A robot controller's case opens at the front. Its door must close against a rubber seal and be opened often, in a shop with grinding dust.

From the case's lower edge and middle:
- Opening side of the case: 400 wide, 261 high. The door covers it fully.
- The case's front face, where the seal lands, lies 19 behind the door's outer face. The door may not touch it.
- Seal: a glued-on frame 12 wide and 20 high when free, its outside 4 in from the door's edges. It should be squeezed by 2 to 3.
- Hinges are welded to the left edge at heights of 55 and 205.
- A quarter-turn lock with a 19 mm barrel, 165 to the right, 109 up.
- An earth stud is welded inside.

We build 200 a year.

A flat sheet would bow between lock and hinges as the seal pushes back. I fold all four edges inward to make a shallow tray 18 deep. That stiffens the door, gives the hinges an edge to be welded to, and leaves 1 to the case.

With 1.52 sheet, the space for the seal is 19 − 1.52 = 17.5. The 20 mm seal is squeezed by 2.5. The folds have an inside radius of one sheet thickness, so the inner face is flat out to 197 from the middle. The seal's outside is at 196 and still sticks to flat metal.

Small round reliefs of 0.8 radius at the corners let the four edges fold without tearing. The folds don't meet: each corner of the door keeps an open notch 3.8 square, which lies outside the seal and lets no dust into the case. The lock's hole is 19.3.

DC01 takes the tight folds, the welded stud and white powder paint, with the earth stud masked. It is laser-cut and folded; stamping would need a tool that 200 doors a year can't repay.

The part in build123d (millimetres):

```python
"""Door. Its face is y = 0."""

import math
from build123d import *

SHEET = 1.52
EDGE_BREAK = 0.3  # on the cut edges of large pieces that a hand meets; small ones are tumbled
CAB_W = 400
CAB_H = 261
DOOR_D = 18
RELIEF = 0.8
LOCK_AT, LOCK_D = (165, 109), 19
DOWN = (Align.CENTER, Align.CENTER, Align.MAX)
CUT = Mode.SUBTRACT


def sin(degrees):
    return math.sin(math.radians(degrees))


def cos(degrees):
    return math.cos(math.radians(degrees))


def tan(degrees):
    return math.tan(math.radians(degrees))


def outline(points, plane=Plane.XY):
    """A face through corners (u, v); (u, v, c) is chamfered by c, and (u, v, "R", r) is rounded."""
    spots, edges, turns = [Vector(p[0], p[1]) for p in points], [], []
    for k, (corner, at) in enumerate(zip(points, spots)):
        back, on = (spots[k - 1] - at).normalized(), (spots[(k + 1) % len(spots)] - at).normalized()
        half = back.get_angle(on) / 2
        reach = 0 if len(corner) == 2 else corner[2] if len(corner) == 3 else corner[3] / tan(half)
        crown = at + (back + on).normalized() * corner[3] * (1 / sin(half) - 1) if len(corner) == 4 else None
        turns.append((at + back * reach, crown, at + on * reach))
    for (start, crown, end), (following, _, _) in zip(turns, turns[1:] + turns[:1]):
        if (end - start).length > 1e-6:
            edges.append(Edge.make_line(start, end) if crown is None else Edge.make_three_point_arc(start, crown, end))
        if (following - end).length > 1e-6:
            edges.append(Edge.make_line(end, following))
    return plane * Face(Wire(edges))


def prism(points, plane, start, end, mode=Mode.ADD):
    """Extrudes an outline on plane from start to end along the plane's normal."""
    extrude(outline(points, plane.offset(start)), end - start, plane.z_dir, mode=mode)


def mouths(spots, on):
    return [on * (spot if isinstance(spot, Location) else Pos(*spot)) for spot in spots]


def bored(spots, d, depth, on=Location()):
    """Flat-bottomed or through holes, down from each spot."""
    with Locations(*mouths(spots, on)):
        Cylinder(d / 2, depth, align=DOWN, mode=CUT)


def facing(at, out, across=None):
    """A place whose z axis points along out."""
    return (Plane(at, across, out) if across else Plane(at, z_dir=out)).location


def flange(a, b, out, side, length, t, angle=90):
    """Folds a flange onto the sheet's edge from a to b, which lies on the face toward side; the inner radius is t, and length is the straight leg."""
    a, b, out, side = Vector(a), Vector(b), Vector(out).normalized(), Vector(side).normalized()
    centre, leg = a + side * t, (out * cos(angle) + side * sin(angle)) * length
    inner, outer = ([centre + (out * sin(turn) - side * cos(turn)) * r for turn in (0, angle / 2, angle)] for r in (t, 2 * t))
    straight = Wire.make_polygon([inner[2], inner[2] + leg, outer[2] + leg, outer[2]], close=False).edges()
    section = Wire([Edge.make_three_point_arc(*inner), *straight, Edge.make_three_point_arc(*outer), Edge.make_line(outer[0], inner[0])])
    extrude(Face(section), (b - a).length, (b - a).normalized())


def break_edges(sheet, t, width):
    """Breaks the edges between a sheet's two sides and its cut faces, except in relief slits; a width of 0 leaves them as the laser cuts them."""
    cut = [face for face in sheet.faces() if 2 * face.area < 1.01 * t * sum(edge.length for edge in face.edges())]
    sides = {edge for face in sheet.faces() if face not in cut for edge in face.edges()}
    reached = [face for face in cut if face.geom_type != GeomType.PLANE or face.area > 2 * t * t]
    if width:
        chamfer(ShapeList(edge for face in reached for edge in face.edges() if edge in sides).sort_by(SortBy.LENGTH, reverse=True), width)


edge_break = EDGE_BREAK

x, bend = CAB_W / 2 - 2 * SHEET, 2 * SHEET
points = [(-x, bend), (x, bend), (x, CAB_H - bend), (-x, CAB_H - bend)]
with BuildPart() as door:
    prism(points, Plane.XZ, -SHEET, 0)
    bored([(*p, 0) for p in points], 2 * RELIEF, SHEET, Plane.XZ.location)
    for a, b in zip(points, points[1:] + points[:1]):
        a, b = Vector(a[0], SHEET, a[1]), Vector(b[0], SHEET, b[1])
        along = (b - a).normalized()
        flange(a + along * RELIEF, b - along * RELIEF, (along.Z, 0, -along.X), (0, 1, 0), DOOR_D - bend, SHEET)
    bored([facing((LOCK_AT[0], 0, LOCK_AT[1]), (0, -1, 0))], LOCK_D + 0.3, SHEET)
    break_edges(door, SHEET, edge_break)

result = door.part
```
